White, car-like cover of a robotic mower. Datum: ground between the wheels; x left, y rear, z up, mm.
- Tyres Ø200 at y ±142.5, inner sides x ±194. The shell shifts 4.5 in a knock.
- Electronics lid: 198 wide to z 226; 72 × 46 at y 70 to z 264.
- Front posts M6: (±128.5, −198.5), z 170.
- Rear cover: seam at z 184, rising from y 90 through (124, 216) to the roof; screws (±163, −8), (±158, 62), z 183.5.
- Control strip 216 × 62, y 189; front screws (±70, 153), z 265.
- Nose piece M6: (±72, −225), z 138; it fills a notch 146 wide at z 111.
- Bonded trims: camera Ø27 at z 214; slot 164 × 24 at z 244; side panels y −101 to 125, z 230 to 270.
- Magnets 12 × 6: (0, −54), (0, 32), underside z 229.
- Mower may be lifted by the shell, 142 N. Sun, rain; at most 330 high.

White plastic in the sun all season points to ASA, which yellows far less than ABS. The skin is a 3 mm moulding, and the roof's crown lies 291 mm above the ground.

Its widest point is about x 180, so 14 mm lies between it and the tyres, and 9.5 mm is left after a knock. The lower edge runs at z 80 on both sides of the nose piece, rises into an arch over each front wheel, then follows the seam.

All screw fixings are bosses that hang from the inside, so no screw shows. Those for the posts and the nose piece are Ø13 with room for threaded inserts, because they carry the lifted mower or take knocks. Ribs tie the nose bosses to the front wall. Two more bosses hold the magnets, 3 mm above the lid.

Each opening for a bonded trim has a rebate 1.2 mm deep, which takes the trim's rim. Slides form these seats. A shallow crease along each side of the roof fades out at both ends.

CAD program (build123d, mm):

```python
"""Main shell."""

import math
from functools import cache
from build123d import *

WALL = 3
THIN = 2.5
PILOT_3 = 2.3
PILOT_4 = 3.1
INSERT_6 = 7
TAIL_Y, TAIL_Z, TAIL_LEAN = 236, 276, 20


def on_tail(x, z, proud=0):
    return (x, TAIL_Y + proud + (TAIL_Z - z) * math.tan(math.radians(TAIL_LEAN)), z)


CAGE = [
    ((0, -259, 80), (0, -257, 135), (0, -254, 175), (0, -246, 184), (0, -205, 269)),
    ((48, -258, 80), (46, -256, 135), (44, -253, 175), (36, -245, 184), (27, -204, 269)),
    ((97, -253, 80), (93, -252, 135), (88, -248, 175), (65, -239, 188), (52, -197, 269)),
    ((131, -245, 80), (130, -241, 136), (125, -233, 176), (88, -225, 203), (74, -188, 269)),
    ((147, -237, 80), (146, -229, 139), (144, -213, 182), (98, -212, 211), (85, -178, 270)),
    ((151, -234, 80), (150, -225, 140), (148, -208, 184), (105, -198, 215), (91, -170, 271)),
    ((153, -229, 80), (152, -220, 141), (151, -202, 187), (111, -182, 217), (96, -159, 272)),
    ((170, -176, 80), (168, -173, 151), (166, -165, 206), (120, -150, 219), (104, -128, 275)),
    ((182, -91, 80), (180, -96, 166), (178, -101, 218), (132, -75, 224), (114, -59, 283)),
    ((181, 0, 80), (179, -8, 172), (174, -15, 217), (142, 11, 226), (120, 11, 287)),
    ((179, 62, 80), (175, 62, 163), (165, 68, 214), (148, 74, 224), (122, 72, 286)),
    ((176, 108, 80), (172, 108, 168), (155, 112, 210), (148, 116, 222), (122, 116, 283)),
    ((174, 145, 80), (168, 143, 201), (152, 147, 213), (145, 150, 227), (122, 150, 280)),
    ((172, 192, 80), (167, 192, 211), (148, 188, 221), (139, 185, 236), (121, 183, 277)),
    ((169, 242, 80), (165, 238, 193), (145, 226, 210), (136, 220, 229), (118, 210, 276)),
    *[((wide, 281 + bow, 80), on_tail(max(wide - 3, 0), 165, bow - 1), on_tail((wide + high) / 2, 196, bow), on_tail((wide + 2 * high) / 3, 216, bow), on_tail(high, 276, bow))
      for wide, high, bow in ((140, 106, 2), (108, 84, 6), (56, 44, 8), (0, 0, 9))]]  # the tail, cut off flat; all of it belongs to the rear cover
BLENDS = ((20, 0.2), (4, 0.25), (11, 0.6))  # rounds at the belt, shoulder edge and shoulder root: length, and most share of a band
ROOF = [(-270, 257, 5), (-175, 274, 5), (-80, 286, 5), (15, 291, 4), (110, 287, 3), (205, 279, 2), (300, 270, 2)]  # y, height, crown over 100
ROOF_EDGE = 6
CREASE = [(63, -155, -0.3), (76, -85, 0.8), (85, -12, 1), (89, 55, 0.8), (86, 128, -0.3)]  # x, y, depth
NOTCH = [(-115, 60, 0), (-73, 111, 10), (73, 111, 10), (115, 60, 0)]  # x, z, radius
SILL = [(-300, 80, 0), (-196, 80, 6), (-160, 187, 12), (-47, 189, 6), (-26, 160, 20), (-4, 80, 6), (50, 80, 6), (66, 135, 60), (120, 175, 70),
        (228, 175, 40), (262, 142, 20), (320, 142, 0)]  # lower edge with both wheel arches: y, z, radius
SEAM_Z, SEAM_GAP = 184, 0.5
SEAM = [(90, SEAM_Z, 14), (124, 216, 60), (198, 310, 0)]
SEAM_TABS = [(side * x, y) for side in (1, -1) for x, y in ((163, -8), (158, 62))]
RECESS, RECESS_ARCS = ((-101, 125, 63, 270.4, 42), (97, -83, 22, 238, 37)), 9  # parabolas for its upper and lower edge: first and last y, crest, and run for a fall of 1
SLOT_W = 164
SLOT_H = 24
SLOT_Z = 244
SLOT_BACK = -183
CAMERA_D = 27
CAMERA_Z = 214
REBATE, RIM_LAP, BOND = 1.2, 2, 0.1
STRIP_W = 216
STRIP_L = 62
STRIP_Y = 189
STRIP_R = 14
STRIP_EARS = [(side * x, STRIP_Y + end * (STRIP_L / 2 + 5)) for end, x in ((-1, 70), (1, 55)) for side in (1, -1)]
STRIP_EAR_Z = 265
TAIL = Plane(on_tail(0, 216), x_dir=(-1, 0, 0), z_dir=(0, math.cos(math.radians(TAIL_LEAN)), math.sin(math.radians(TAIL_LEAN))))
NOSE_SCREWS = [(-72, -225), (72, -225)]
NOSE_SEAT_Z = 138
RIM_Z = 150
POSTS = [(side * x, y) for x, y in ((128.5, -198.5), (143, 198)) for side in (1, -1)]
POST_H = 20
DOME_Z = 226
KNOCK_SENSOR, LIFT_SENSOR, SHELL_MAGNET_Z, SHELL_MAGNET_SIZE = (0, -54), (0, 32), DOME_Z + 3, (12, 6)  # a magnet hangs over each: 0.3 mT a mm sideways, and 6 mT that fall to 3 when lifted


def rounded(w, l, r, x=0, y=0):
    with BuildSketch() as sketch:
        with Locations((x, y)):
            RectangleRounded(w, l, r) if r else Rectangle(w, l)
    return sketch.sketch


def circles(spots, d):
    with BuildSketch() as sketch:
        with Locations(*spots):
            Circle(d / 2)
    return sketch.sketch


def outline(corners):
    """A polygon of (u, v) or (u, v, radius)."""
    with BuildSketch() as sketch:
        make_face(Wire.make_polygon([c[:2] for c in corners]).edges())
        for c in corners:
            if c[2:] and c[2]:
                fillet(sketch.vertices().sort_by_distance(c[:2])[0], c[2])
    face = sketch.face()
    return face if face.normal_at().Z > 0 else -face


def grown(sketch, by):
    return Face(sketch.face().outer_wire().offset_2d(by))


def prism(sketch, z0, z1, draft=0, plane=Plane.XY):
    """The sketch stands at z0 and runs to z1, narrowing by the draft."""
    solids = []
    for face in sketch.faces():
        face = face if face.normal_at().Z > 0 else -face
        solid = Solid.extrude_taper(face, (0, 0, abs(z1 - z0)), draft) if draft else Solid.extrude(face, (0, 0, abs(z1 - z0)))
        solids.append((solid if z1 > z0 else solid.mirror(Plane.XY)).moved(plane.location * Pos(0, 0, z0)))
    return solids[0] if len(solids) == 1 else Compound(solids)


def pad(sketch, z0, z1, draft=0, plane=Plane.XY, edge=0, mode=Mode.ADD):
    """Extrudes with draft; edge rounds the far end."""
    solid = prism(sketch, z0, z1, draft, plane)
    if edge:
        ends = [s.faces().sort_by(Axis(plane.origin, plane.z_dir))[-1 if z1 > z0 else 0] for s in solid.solids()]
        solid = Compound([s.fillet(edge, end.edges()) for s, end in zip(solid.solids(), ends)])
    add(solid.solids(), mode=mode)


def pocket(sketch, z0, z1, draft=0, plane=Plane.XY, edge=0):
    pad(sketch, z0, z1, draft, plane, edge, Mode.SUBTRACT)


def spun(profile):
    """A profile of (r, z) or (r, z, radius) revolved about Z."""
    return Solid.revolve(Plane.XZ * outline(profile), 360, Axis.Z)


FRONT = Plane.XZ  # sketched in x and z; it looks forward, so depths are -y


@cache
def flanks(inset):
    """The body's sides, lofted through rings of the cage and moved in by inset."""
    half = [[Vector(p) for p in row] for row in CAGE]
    rows = half[::-1] + [[Vector(-p.X, p.Y, p.Z) for p in row] for row in half[1:-1]]
    level = lambda a, b, z: a + (b - a) * ((z - a.Z) / (b.Z - a.Z))
    lines = []
    for before, row, after in zip(rows[-1:] + rows, rows, rows[1:] + rows):
        moved = []
        for j, p in enumerate(row):
            along = (p - before[j]).normalized() + (after[j] - p).normalized()
            below, above = (along.cross(row[i + 1] - row[i]).normalized() for i in (max(j - 1, 0), min(j, len(row) - 2)))
            moved.append(p + (below + above) * (inset / (1 + below.dot(above))))
        line = [level(*moved[:2], 60 - inset)]
        for a, p, b, (blend, share) in zip(moved, moved[1:], moved[2:], BLENDS):
            reach = min(blend, share * (a - p).length, share * (b - p).length)
            start, end = p + (a - p).normalized() * reach, p + (b - p).normalized() * reach
            line += [start, (start + end) / 4 + p / 2, end]
        lines.append(line + [level(*moved[-2:], 305)])
    rings = [Wire([Edge.make_bspline(points, list(range(len(points) + 1)), 3, periodic=True)]) for points in zip(*lines)]
    straights = [Shell.make_loft(rings[k:k + 2], True).face() for k in range(0, len(rings), 3)]
    rounds = [Shell.make_loft(rings[k:k + 3]).face() for k in range(1, len(rings) - 2, 3)]
    return Solid(Shell(straights + rounds + [Face(rings[0]), Face(rings[-1])])).fix()


@cache
def roof(inset):
    """All that lies under the crowned roof."""
    arcs = [Edge.make_three_point_arc((-200, y, z - inset - 4 * crown), (0, y, z - inset), (200, y, z - inset - 4 * crown)) for y, z, crown in ROOF]
    return Solid.make_loft([Wire([a, *Wire.make_polygon([a @ 1, (200, (a @ 0).Y, 30), (-200, (a @ 0).Y, 30), a @ 0], close=False).edges()]) for a in arcs])


def roof_height(x, y):
    return max(point.Z for point, _ in roof(0).find_intersection_points(Axis((x, y, 0), (0, 0, 1))))


@cache
def skin(inset):
    body = (flanks(inset) & roof(inset)).solid().split(TAIL.offset(-inset), Keep.BOTTOM)
    return body if inset else body.fillet(ROOF_EDGE, body.faces().sort_by(Axis.Z)[-1].edges())


def crease():
    """The step that fades in and out along the roof's left side."""
    return Solid.make_loft([Wire.make_polygon([(x, y, roof_height(x, y) - deep), (x + 15, y, roof_height(x + 15, y) - deep + 1.5), (x + 15, y, 300), (x - 12, y, 300)])
                            for x, y, deep in CREASE])


def below_sill():
    """All that lies under the shell's lower edge, in the wheel arches and in the nose's notch."""
    arches = prism(outline([*SILL, (SILL[-1][0], 20), (SILL[0][0], 20)]), -260, 260, plane=Plane.YZ)
    return arches.fuse(prism(outline(NOTCH), 225, 290, plane=FRONT)).solid()


@cache
def hollow_skin():
    return skin(0).cut(skin(WALL)).cut(below_sill())


def behind_seam(gap=0):
    corners = [(-100, SEAM_Z, 0), *SEAM, (340, SEAM[-1][1], 0), (340, 10, 0), (-100, 10, 0)]
    return prism(outline([(y + 0.4 * gap, z - gap, r) for y, z, r in corners]), -270, 270, plane=Plane.YZ)


def recess_outline():
    steps = [k / RECESS_ARCS for k in (0, 0.5, *range(1, RECESS_ARCS + 1))]
    edges = [[(y, z - ((y - crest) / run) ** 2) for y in (first + (last - first) * t for t in steps)] for first, last, crest, z, run in RECESS]
    with BuildSketch() as sketch:
        with BuildLine():
            for edge, next_edge in (edges, edges[::-1]):
                arc = ThreePointArc(*edge[:3])
                for point in edge[3:]:
                    arc = TangentArc(arc @ 1, point, tangent=arc % 1)
                Line(edge[-1], next_edge[0])
        make_face()
        fillet([sketch.vertices().sort_by_distance(edge[k])[0] for edge in edges for k in (0, -1)], 6)
    return sketch.sketch


def slot_outline(less=0):
    return rounded(SLOT_W - 2 * less, SLOT_H - 2 * less, SLOT_H / 2 - 1 - less, y=SLOT_Z)


def camera_outline():
    return circles([(0, CAMERA_Z)], CAMERA_D)


OPENINGS = {"recess": (recess_outline, Plane.YZ, 150, 92), "slot": (slot_outline, FRONT, 232, -SLOT_BACK), "camera": (camera_outline, FRONT, 242, 216)}


def plug(name, less, short=0):
    """A drafted prism through one of the openings, less than its outline all round."""
    sketch, plane, outer, inner = OPENINGS[name]
    return prism(grown(sketch(), -less), outer, inner + short, 0.7, plane)


def lap(name, more, inset):
    """What lies within an opening's outline and outside the skin at that inset."""
    sketch, plane, outer, inner = OPENINGS[name]
    return prism(grown(sketch(), more) if more else sketch(), outer + 2, inner, 0, plane).cut(flanks(inset))


def seat(name):
    """The opening and rebate in which a bezel is bonded."""
    return lap(name, 0.2, REBATE).fuse(plug(name, RIM_LAP - BOND))


def hanging_bosses(spots, d, z, bore, within):
    """Cored bosses that hang from the inside of the shell down to z."""
    posts = [spun([(bore / 2, z), (d / 2, z), (d / 2 + 1.4, z + 130), (bore / 2 - min(bore / 4, 1.3), z + 130), (bore / 2, z + 10)]) for _ in spots]
    return [(post.moved(Pos(*spot)) & within).solid() for post, spot in zip(posts, spots)]


def strip_outline(more=0):
    return rounded(STRIP_W + 2 * more, STRIP_L + 2 * more, STRIP_R + more, y=STRIP_Y)


with BuildPart() as shell:
    add(hollow_skin())
    add(behind_seam(), mode=Mode.SUBTRACT)
    add([crease(), crease().mirror(Plane.YZ)], mode=Mode.SUBTRACT)
    add([seat("recess"), seat("recess").mirror(Plane.YZ), seat("slot"), seat("camera")], mode=Mode.SUBTRACT)
    pocket(strip_outline(0.4), 260, 300)
    add(hanging_bosses(POSTS[:2], 13, RIM_Z + POST_H, INSERT_6, skin(2)))
    add(hanging_bosses(SEAM_TABS, 8, SEAM_Z - SEAM_GAP, PILOT_4, skin(2)))
    add(hanging_bosses(STRIP_EARS[:2], 6.5, STRIP_EAR_Z, PILOT_3, skin(2)))
    for x, y in NOSE_SCREWS:  # ribs that tie the nose insert's bosses to the nose
        add(prism(rounded(THIN, 30, 0, x, y - 20), 200, NOSE_SEAT_Z + 4, 0.5) & skin(2))
    add(hanging_bosses(NOSE_SCREWS, 13, NOSE_SEAT_Z, INSERT_6, skin(2)))
    add(hanging_bosses([KNOCK_SENSOR, LIFT_SENSOR], 15.5, SHELL_MAGNET_Z, SHELL_MAGNET_SIZE[0] + BOND, skin(2)))  # hold the sensors' magnets

result = shell.part
```
